Four equal walls enclose the payload bay of a rover, so 800 are needed a year. They stop a 20 kg load from sliding and give straps something to hold.

- The walls' inner faces form a 210 mm square on a flat steel floor.
- The floor has four M4 threads for each wall, at ±25 and ±75 mm from the wall's middle and 12.5 mm outside its inner face.
- A loose load may push outward with 200 N, 35 mm above the floor.
- Two 25 mm straps may each pull inward with 100 N.
- Nothing may reach into the bay.
- Cables are clipped to the outer faces.
- Mass counts, as the rover is lifted by hand.

An L-shaped wall with its foot turned outward keeps the bay clear and reaches the floor's threads. It is 70 mm high, so a push at 35 mm meets it halfway up. At 208 mm wide it leaves 1 mm at each corner, and four equal walls fit without touching.

Two 32 × 6 mm slots, 100 mm apart and 56 mm above the floor, pass the straps. The straps set the thickness: 2 × 100 N × 56 mm gives about 80 MPa along the bend in 2 mm sheet. In 1.5 mm it would be about 144 MPa, and stress gathers further near the screws. Aluminium 5052-H32 yields at about 190, so I take 2 mm.

The part is laser-cut with one bend, then powder coated. The top corners are rounded to 6 mm, for hands that lift the load out.

CAD program (CadQuery, mm):

```python
"""Bay wall. The face toward the payload lies on z = 0, and the foot points away from it. y is up, with the floor at y = 0."""

import cadquery as cq

PLATE = 2
CLEAR = {2.5: 2.9, 3: 3.4, 4: 4.8, 5: 5.8}  # M4 and M5 are coarse, for the powder coat and the scatter of the bends
BAY, BAY_H, BAY_FOOT, BAY_SCREW_DEPTH, BAY_SCREW_S = 210, 70, 21, 12.5, (-75, -25, 25, 75)
LASH_SLOT = (32, 6)
LASH_PITCH = 100
LASH_H = 56

end, root = BAY / 2 - 1, 2 * PLATE

# The bent section, extruded along the bend
wall = (
    cq.Workplane("YZ")
    .moveTo(BAY_H, 0)
    .lineTo(root, 0)
    .tangentArcPoint((0, root), relative=False)
    .lineTo(0, BAY_FOOT)
    .lineTo(PLATE, BAY_FOOT)
    .lineTo(PLATE, root)
    .tangentArcPoint((root, PLATE), relative=False)
    .lineTo(BAY_H, PLATE)
    .close()
    .extrude(end, both=True)
    .edges("|Z and >Y")
    .fillet(6)
    .edges("|Y and >Z")
    .fillet(2)
)

lash_slots = (
    cq.Workplane("XY")
    .pushPoints([(-LASH_PITCH / 2, LASH_H), (LASH_PITCH / 2, LASH_H)])
    .slot2D(*LASH_SLOT)
    .extrude(PLATE)
)

screw_holes = (
    cq.Workplane("XZ")
    .pushPoints([(v, BAY_SCREW_DEPTH) for v in BAY_SCREW_S])
    .circle(CLEAR[4] / 2)
    .extrude(-PLATE)
)

result = wall.cut(lash_slots).cut(screw_holes)
```
